Two small gear arbors in a servo turn at both ends in nylon housings, and nylon alone would wear. Design the bearing that goes between; 80,000 a year, four per servo.

The hardened steel journals are ground to 1.985 mm, with a 0.2 mm fillet at the root and a 0.25 mm chamfer at the end. The shortest is 1.95 mm long. A flat gear face also runs against one end of the bearing. The worst radial load is about 100 N at stall; in normal running it is about a third of that, at about 325 rpm. The faster arbor turns at about 1,190 rpm under less load. Both run in synthetic grease.

Each housing is a boss 5.4 mm or more across, and the nylon needs at least 0.9 mm of wall. The bearing must not creep along or out of its housing.

Bronze runs well on hardened steel in grease, and a plain ring this small is quickest turned from bar in one set-up.

The bore is reamed to 2 mm, 0.015 mm over the journal, because play here shows up as play in the steering. The length is 2.1 mm. With the journal's end chamfer and the bore's own taken off, about 1.4 mm carries load: 100 / (2 × 1.4) = 36 MPa at stall.

The outside is 3.5 mm, which leaves 0.95 mm of nylon in a 5.4 mm boss. A waist, 3.1 mm across and 0.8 mm wide, sits mid-length; nylon moulded round the bush fills it and locks it endways.

The bore is chamfered 0.25 mm at the end that faces the gear, to make room for the journal's fillet. A 0.15 mm chamfer is too small for a 0.2 mm fillet: the fillet meets the chamfer's rim while the gear's face is still about 0.005 mm off the bush, and the thrust falls on an edge. The parted end is the other one and takes no thrust.

The model, in build123d:

```python
"""Pin bush."""

from build123d import *

BORE_LEAD = 0.25  # clears the 0.2 fillet at the journal's root
BUSH_BORE = 2
BUSH_D = 3.5
BUSH_L = 2.1
BUSH_WAIST_D = 3.1
BUSH_WAIST_W = 0.8


def turned(points):
    """The solid of revolution about z through (diameter, z) points."""
    with BuildPart(mode=Mode.PRIVATE) as body:
        with BuildSketch(Plane.XZ):
            Polygon(*[(d / 2, z) for d, z in points], align=None)
        revolve(axis=Axis.Z)
    return body.part


def bush_outside():
    low, high = (BUSH_L - BUSH_WAIST_W) / 2, (BUSH_L + BUSH_WAIST_W) / 2
    return [(BUSH_D, 0), (BUSH_D, low), (BUSH_WAIST_D, low), (BUSH_WAIST_D, high), (BUSH_D, high), (BUSH_D, BUSH_L)]


with BuildPart() as bush:
    add(turned([(BUSH_BORE, 0), *bush_outside(), (BUSH_BORE + 2 * BORE_LEAD, BUSH_L), (BUSH_BORE, BUSH_L - BORE_LEAD)]))

result = bush.part
```
